Mesh walls close both ends of a pallet car's deck. This post is the right-hand corner of a wall, seen from outside, and also carries switches. Heights are from its lower end, which stands on a welded foot.

- The top rail is 50 square, its top at 1,920, and meets the post at the corner.
- A lower rail, 50 square, joins the inner side with its centre at 295.
- On the outside face, 10 from the post's centre line toward the deck's middle: a stop box with M4 screws at 1,210 and 1,290, its 6 mm cable entering at 1,377.
- That cable comes from the inner side at 55 and must be protected on its way up.
- On the free side, front wall only: a sensor with M4 screws at 136 and 188.
- A 22 mm plug goes in the outside face at 1,740.
- Someone may lean on the wall with 500 N at 910.
- 12 a year.

A hollow post solves the cable: it climbs inside, where nothing can snag it. I take 50 x 50 x 3 tube in S235, the same size as the rails, and saw the top at 45 degrees so that post and rail close each other. The outer edge is 1,920 long, the inner 1,870.

If this post alone takes the push, the root sees 500 x 910 = 455 N m, or 57 MPa. The cable's entry, a 12 mm hole at 55, lies close to that root. It is in the middle of a side wall, where bending from the push is nearly zero.

Three millimetres is too thin for a good M4 thread, so the switches' screws get 6 mm holes for blind rivet nuts. The cable's exit is 12 mm like its entry, so one size of grommet fits both. Front and rear posts are drilled alike; the rear one leaves its two sensor holes empty, which is cheaper than a second variant.

The model, in build123d:

```python
"""Right corner post."""

from collections import namedtuple
from build123d import *

Tube = namedtuple("Tube", "w h wall r")  # a hollow section and its outer corner radius
Bore = namedtuple("Bore", "at along d depth tapped sink reamed", defaults=[False, 0, False])  # a drilled, tapped, countersunk or reamed hole
RIVET_HOLE = 6
TRACK, CLEARANCE = 15, 40  # the tracks' tops over z = 0, where the wheels' flanges reach; the beams over the tracks
BEAM = Tube(80, 140, 6, 10)
TOP = TRACK + CLEARANCE + BEAM.h
POST = Tube(50, 50, 3, 4)
GUARD_TOP = 2125
BAY = 850
SOLE = 10  # the feet of guards and mast
POST_Z = TOP + SOLE
CORNER_X = 1.5 * BAY
PLUG_Z, PLUG_HOLE, POST_EXIT_Z, POST_CABLE_HOLE = 1945, 22, 260, 12
DOCK_Z = 367
BOX_EYE_SCREWS = 52
STOP_X = 1265
STOP_Z = 1455
STOP_SCREWS = 80
STOP_CABLE_Z = 1582
X = Vector(1, 0, 0)
Y = Vector(0, 1, 0)
UP = (Align.CENTER, Align.CENTER, Align.MIN)
SIDES = (-1, 1)


def rod(at, along, d, length, mode=Mode.ADD):
    with Locations(Plane(at, z_dir=along)):
        Cylinder(d / 2, length, align=UP, mode=mode)


def drill(bores):
    for bore in bores:
        rod(bore.at, bore.along, bore.d, bore.depth, Mode.SUBTRACT)
        if bore.sink:
            with Locations(Plane(bore.at, z_dir=bore.along)):
                Cone(bore.sink / 2, 0, bore.sink / 2, align=UP, mode=Mode.SUBTRACT)


def hollow(plane, tube):
    with BuildSketch(plane) as section:
        RectangleRounded(tube.w, tube.h, tube.r)
        RectangleRounded(tube.w - 2 * tube.wall, tube.h - 2 * tube.wall, tube.r - tube.wall, mode=Mode.SUBTRACT)
    return section.sketch


POST_L = GUARD_TOP - POST_Z


def corner_post_bores(side):
    face, x = -POST.w / 2, side * (STOP_X - CORNER_X)
    return [Bore((0, face, PLUG_Z - POST_Z), Y, PLUG_HOLE, POST.wall),
            Bore((x, face, STOP_CABLE_Z - POST_Z), Y, POST_CABLE_HOLE, POST.wall),
            Bore((side * face, 0, POST_EXIT_Z - POST_Z), side * X, POST_CABLE_HOLE, POST.wall),
            *[Bore((x, face, STOP_Z - POST_Z + s * STOP_SCREWS / 2), Y, RIVET_HOLE, POST.wall) for s in SIDES],
            *[Bore((-side * face, 0, DOCK_Z - POST_Z + s * BOX_EYE_SCREWS / 2), -side * X, RIVET_HOLE, POST.wall) for s in SIDES]]


side = 1

with BuildPart() as post:
    extrude(hollow(Plane.XY, POST), POST_L)
    split(bisect_by=Plane((side * POST.w / 2, 0, POST_L), z_dir=(-side, 0, 1)), keep=Keep.BOTTOM)
    drill(corner_post_bores(side))

result = post.part
```
